This part sets the volume in a hand pipette. Its lower end is the upper stop for the plunger: the 5.4 mm collar of a 3 mm push rod rises against it with up to 5.7 N, and the rod runs on up through the part.

Heights are from the underside of the fixed nut.
- Nut: phosphor bronze, 10 mm long, 1/4-40 thread (0.635 mm lead).
- Coupling: turns the part but stays at its own height. Its lower face is at 31.4. The socket is 3 mm deep and 7.66 mm round, with flats 5.3 mm apart. Above it a 7.7 mm bore is clear up to 48.4.
- Travel: the lower end stands at 0 for 200 µL and 18 turns lower for 20 µL. One turn beyond each setting it must stop positively, on the coupling above and the nut below.
- Below the nut it must fit a 6.6 mm bore.

It is steamed at 121 °C in place. We need 40,000 a year.

The spindle has to screw through a fixed nut, slide in a turning coupling and let a rod through. I turn it from 303 stainless, which cuts freely and bears steam. It also runs well in the bronze nut.

- **Lower stop:** 19 turns are 12.065 mm. The 7.5 mm head therefore starts 10 + 12.065 = 22.065 mm above the lower end, and lands on the nut one turn past 20 µL.
- **Upper stop:** the flats start at 31.4 − 0.635 = 30.765 mm. The shoulders beside them meet the coupling one turn past 200 µL.
- **Flats:** 5.2 mm across and 15.7 mm long, which is 12.7 mm of travel plus the 3 mm socket. The socket stays fully engaged at both ends.
- **Bore:** 3.3 mm, for 0.15 mm a side round the rod. At 46.5 mm long it is drilled from both ends.
- **Relief:** 5.4 mm across and 2 mm long, so the thread runs out before the head. The wall there is still 1.05 mm.

The part in build123d (millimetres):

```python
"""Spindle."""

from build123d import *

LOW = (Align.CENTER, Align.CENTER, Align.MIN)
SPINDLE_D, LEAD = 6.35, 0.635  # 1/4-40 UNS
TURNS, SPARE_TURNS = 18, 1  # a spare turn at each end takes up what calibration shifts
SETTING = TURNS * LEAD
SPARE = SPARE_TURNS * LEAD
ROOF_Z = 45
NUT_TOP = 54
NUT_FLANGE_T = 1
NUT_L = NUT_TOP - ROOF_Z + NUT_FLANGE_T
COUPLING_Z = 75.4
SOCKET_H = 3
SPINDLE_Z, SPINDLE_BORE, RELIEF_D, RELIEF_L = NUT_TOP - NUT_L, 3.3, 5.4, 2
HEAD_D, HEAD_FLATS = 7.5, 5.2
HEAD_Z, FLATS_Z, FLATS_L = NUT_L + SETTING + SPARE, COUPLING_Z - SPARE - SPINDLE_Z, SETTING + 2 * SPARE + SOCKET_H
SPINDLE_L = FLATS_Z + FLATS_L


def half_section(*points):
    """A face in XZ through (radius, height) points, to revolve."""
    return Face(Wire.make_polygon([(r, 0, z) for r, z in points]))


def flatted(d, across, z=0):
    """A round with two flats."""
    with BuildSketch(Plane.XY.offset(z)) as section:
        Circle(d / 2)
        Rectangle(d, across, mode=Mode.INTERSECT)
    return section.sketch


r, end = SPINDLE_D / 2, HEAD_Z - RELIEF_L
with BuildPart() as spindle:
    revolve(half_section((0, 0), (r - 0.4, 0), (r, 0.4), (r, end), (RELIEF_D / 2, end), (RELIEF_D / 2, HEAD_Z), (HEAD_D / 2, HEAD_Z), (HEAD_D / 2, FLATS_Z), (0, FLATS_Z)), Axis.Z)
    extrude(flatted(HEAD_D, HEAD_FLATS, FLATS_Z), FLATS_L)
    Cylinder(SPINDLE_BORE / 2, SPINDLE_L, align=LOW, mode=Mode.SUBTRACT)

result = spindle.part
```
